The lid covers a servo motor's sockets and brings in two screened cables. The datum lies in its joint face, midway between its four M3 screws; x runs to the front, y to the left, z up.

- Below: a frame 86 x 56, extended to x = -51.5 at the cable end. The lid bears on a bare pad at each corner of the 86 x 56, which earths it, and on a gasket between the pads. M3 screws at (±38.5, ±23.5), driven from above.
- A lug on the frame, 3.2 across and 3 high, at (-41, 3.3).
- Plugs reach z = 18 within x ±18 and y ±21.
- Cables enter through the end at x = -51.5: power, 12 to 15, at y = -8.3, z = 9.75; feedback, 7 to 8.8, at y = 11.6, z = 8. Two M4 screws at y = ±22.5, z = 9 hold their seals.
- A steel bar, 32 x 12, is drawn up by an M4 screw at (-32, 3.3) to press both cables against the lid, 500 N in all. It must earth their screens.
- At most 32 high; IP65.
- 6,000 a year.

A hood with this many details is cheapest as one A380 pressure die casting, with a slide for the end face. Only three holes are drilled and tapped afterwards.

It is 21.5 mm high with a 2.5 mm roof, so the inside reaches 19 mm and clears the plugs by 1 mm. A 4 mm flange takes the M3 screws. The hood narrows beside the rear pair to make room for their heads, then widens again to a full end face. That leaves about 7 mm of metal where the M4 seal screws go, and their threads run out into the same notches.

The ports are 15.5 and 9 mm, just over the largest cables. Behind them a 3 mm rib crosses the roof, with a round seat for each cable on the same axes. The bar presses the screens, folded back over the sheaths, into these seats. It stops on its screw's boss 11.5 and 6.5 mm below their tops, too far to grip the smallest cables without their sheaths. The rib is left unpainted for contact, and so is the joint face round the M3 screws, where the lid meets the frame's pads.

The bar's screw gets an 8 mm boss between the cables, reaching down to z = 6. The hollow's neck leaves the lug free.

CAD program (CadQuery, mm):

```python
"""Lid."""

import math
import cadquery as cq

BOX_L = 86
BOX_W = 56
BOX_R = 3
BOX_SCREW_X, BOX_SCREW_Y = 38.5, 23.5
LID_H, LID_FLANGE, LID_WALL, LID_R, LID_DRAFT = 21.5, 4, 2.5, 3, 2
LID_END = -51.5  # the end face, where the cables enter
HOOD = [(41.5, 14), (31, 27.3), (-31, 27.3), (-36, 19.5), (-44, 19.5), (-44, 28)]  # half of the hood's outline, with the notch for a screw
ROOM = [(38.6, 13), (29.8, 24.6), (-29.5, 24.6), (-34.6, 17), (-48.5, 17)]  # half of its inside
ENTRY_Z, ENTRY_SCREW_Y = 9, 22.5  # height of the screws over the lid's joint
POWER_PORT = dict(y=-8.3, z=9.75, d=15.5)  # for a screened cable of 12 to 15, 4 x 2.5 mm2 and two pairs
FEEDBACK_PORT = dict(y=11.6, z=8, d=9)  # for a screened cable of 7 to 8.8
PORTS = (POWER_PORT, FEEDBACK_PORT)
GRIP_AT, GRIP_SEAT, GRIP_BOSS_D = (-32, 3.3), 6, 8  # the cable clamp's screw, between the cables
CRADLE_T = 3
CRADLE_Z = 10.5
TAP_DRILL = {3: 2.5, 4: 3.3, 5: 4.2, 8: 6.8}
CLEARANCE = {3: 3.4, 4: 4.5, 5: 5.5}
GRIP_TAP = (4, 9.5, 12)


def tan(degrees):
    return math.tan(math.radians(degrees))


def four(x, y):
    """A point and its three mirror images."""
    return [(x, y), (-x, y), (-x, -y), (x, -y)]


BOX_SCREWS = four(BOX_SCREW_X, BOX_SCREW_Y)


def outline(points):
    """A sketch through corners (u, v) or (u, v, corner radius)."""
    corners = [p[:2] for p in points]
    flat = cq.Sketch().polygon([*corners, corners[0]])
    for p in points:
        if len(p) > 2 and p[2]:
            corner = cq.selectors.NearestToPointSelector((p[0], p[1], 0))
            flat = flat.vertices(corner).fillet(p[2]).reset()
    return flat


def both_sides(half):
    """An outline that is symmetric about the u axis, from its upper half."""
    return [*half, *[(p[0], -p[1], *p[2:]) for p in reversed(half)]]


def tapped_hole(tap):
    """A blind tapped hole that goes up from the clamp screw's seat."""
    m, thread, depth = tap
    r = TAP_DRILL[m] / 2
    return (
        cq.Workplane("XZ", origin=(*GRIP_AT, GRIP_SEAT))
        .polyline([(0, 0), (m / 2, 0), (m / 2, thread), (r, thread), (r, depth), (0, depth + r / tan(70))])
        .close()
        .revolve(360, (0, 0), (0, 1))
    )


def lid_casting():
    """The lid as it leaves the die; z = 0 is its joint face."""
    corners = [(x, y, r) for (x, y), r in zip(HOOD, (5, 5, 4.5, 2.5, 2.5, 4.5))]
    hood = (
        cq.Workplane("XY")
        .placeSketch(outline(both_sides([*corners, (LID_END - 12, BOX_W / 2, 5)])))
        .extrude(LID_H, taper=LID_DRAFT)
        .faces(">Z")
        .edges()
        .fillet(LID_R)
    )
    flange = (
        cq.Workplane("XY")
        .placeSketch(outline(both_sides([(BOX_L / 2, BOX_W / 2 + 0.05, BOX_R), (LID_END - 5, BOX_W / 2 + 0.05)])))
        .extrude(LID_FLANGE, taper=LID_DRAFT)
    )
    beyond_end = cq.Workplane("XY", origin=(LID_END - 20, 0, 0)).box(
        20, 2 * BOX_W, 3 * LID_H, centered=(False, True, True)
    )
    casting = hood.union(flange).cut(beyond_end).cut(lid_hollow())

    # The cored holes for its four screws.
    for x, y in BOX_SCREWS:
        casting = casting.cut(
            cq.Solid.makeCone(CLEARANCE[3] / 2 + 0.25, CLEARANCE[3] / 2, LID_FLANGE, cq.Vector(x, y, 0))
        )

    # The two cable ports in its end wall.
    for port in PORTS:
        casting = casting.cut(
            cq.Solid.makeCone(
                port["d"] / 2 + 0.3,
                port["d"] / 2,
                5,
                cq.Vector(LID_END, port["y"], port["z"]),
                cq.Vector(1, 0, 0),
            )
        )
    return casting


def lid_hollow():
    return (
        cq.Workplane("XY")
        .placeSketch(outline(both_sides([(x, y, 2) for x, y in ROOM])))
        .extrude(LID_H - LID_WALL, taper=LID_DRAFT + 0.3)
        .faces(">Z")
        .edges()
        .fillet(1)
        .cut(lid_cradle())
    )


def lid_cradle():
    """A bare rib across the lid with a seat for each cable, and the cored boss for the clamp's screw."""
    cradle = (
        cq.Workplane("XY", origin=(GRIP_AT[0], 0, CRADLE_Z))
        .rect(CRADLE_T, BOX_W)
        .extrude(LID_H - CRADLE_Z, taper=-3)
    )
    for port in PORTS:
        cradle = cradle.cut(
            cq.Workplane("YZ", origin=(GRIP_AT[0], port["y"], port["z"]))
            .circle(port["d"] / 2)
            .extrude(1.5 * CRADLE_T, both=True)
        )
    seat = cq.Vector(*GRIP_AT, GRIP_SEAT)
    boss = cq.Solid.makeCone(GRIP_BOSS_D / 2, GRIP_BOSS_D / 2 + 0.7, LID_H - GRIP_SEAT, seat)
    core = cq.Solid.makeCone(1.55, 1.2, 7.5, seat)
    return cradle.union(cq.Workplane(obj=boss)).cut(core)


entry_screws = (
    cq.Workplane("YZ", origin=(LID_END, 0, ENTRY_Z))
    .pushPoints([(ENTRY_SCREW_Y, 0), (-ENTRY_SCREW_Y, 0)])
    .circle(2)
    .extrude(10)  # M4, through into the notches
)

result = lid_casting().cut(entry_screws).cut(tapped_hole(GRIP_TAP))
```
